- Closes one side of a control cabinet that holds mains supplies; two per cabinet, 600 a year.
- Neighbours:
  - floor and roof with facing grooves 2.1 wide and 6 deep, their bottoms 380 mm apart and their rims 368;
  - front and rear panels 460 mm apart, which shut the grooves' ends;
  - a tray with electrical units, 26.75 mm inside the panel's outer face.
- One panel of each pair gets an M4 earth stud, welded inside.
- Someone may lean on the middle with 200 N; the panel mustn't leave its grooves.
- Visible, in a dusty workshop at up to 30 °C.

The grooves hold the panel, so it needs no screws or holes. The danger is bowing. A flat 1.5 mm sheet would bow some 24 mm under 200 N and pull nearly 4 mm out of an upper groove that holds 5.

So the two upright edges are folded inward by 20 mm. That makes the section about fifty times stiffer over its height and still clears the tray. The push itself is to be tested. The folds are 365.6 mm high and end short of the rims. Between them the flat sheet runs on as tongues, 379.2 mm from end to end, standing in both grooves with 0.8 mm to spare. The length of 459.2 mm leaves the same play between front and rear.

5052 sheet folds without cracking at a 1.5 mm radius and takes a welded stud. It is laser cut, folded on a brake and powder painted, with the earth point masked.

The part in CadQuery (millimetres):

```python
"""Side panel."""

import cadquery as cq

CABINET_L = 468
CABINET_H = 400
PANEL_T = 4
SIDE_T = 1.5
PAN_LEG = 16
SHEET_PLAY = 0.8
SIDE_GROOVE, SIDE_FOLD = 6, 20
PAN_L = CABINET_L - 2 * PANEL_T
SIDE_L, SIDE_H, FOLD_H = PAN_L - SHEET_PLAY, CABINET_H - 2 * (PAN_LEG - SIDE_GROOVE) - SHEET_PLAY, CABINET_H - 2 * PAN_LEG - 3 * SHEET_PLAY
TONGUE_L = SIDE_L - 8 * SIDE_T


def folded(width, leg, t):
    """The section of a sheet whose two legs are folded up."""
    x = width / 2
    return (
        cq.Workplane("XZ")
        .moveTo(-x, leg)
        .lineTo(-x, 2 * t)
        .tangentArcPoint((2 * t, -2 * t))
        .lineTo(x - 2 * t, 0)
        .tangentArcPoint((2 * t, 2 * t))
        .lineTo(x, leg)
        .lineTo(x - t, leg)
        .lineTo(x - t, 2 * t)
        .tangentArcPoint((-t, -t))
        .lineTo(-x + 2 * t, t)
        .tangentArcPoint((-t, t))
        .lineTo(-x + t, leg)
        .close()
    )


side = folded(SIDE_L, SIDE_FOLD, SIDE_T).extrude(FOLD_H / 2, both=True)
tongues = cq.Workplane("XY").box(TONGUE_L, SIDE_H, SIDE_T, centered=(True, True, False))
side = side.union(tongues)

result = side
```
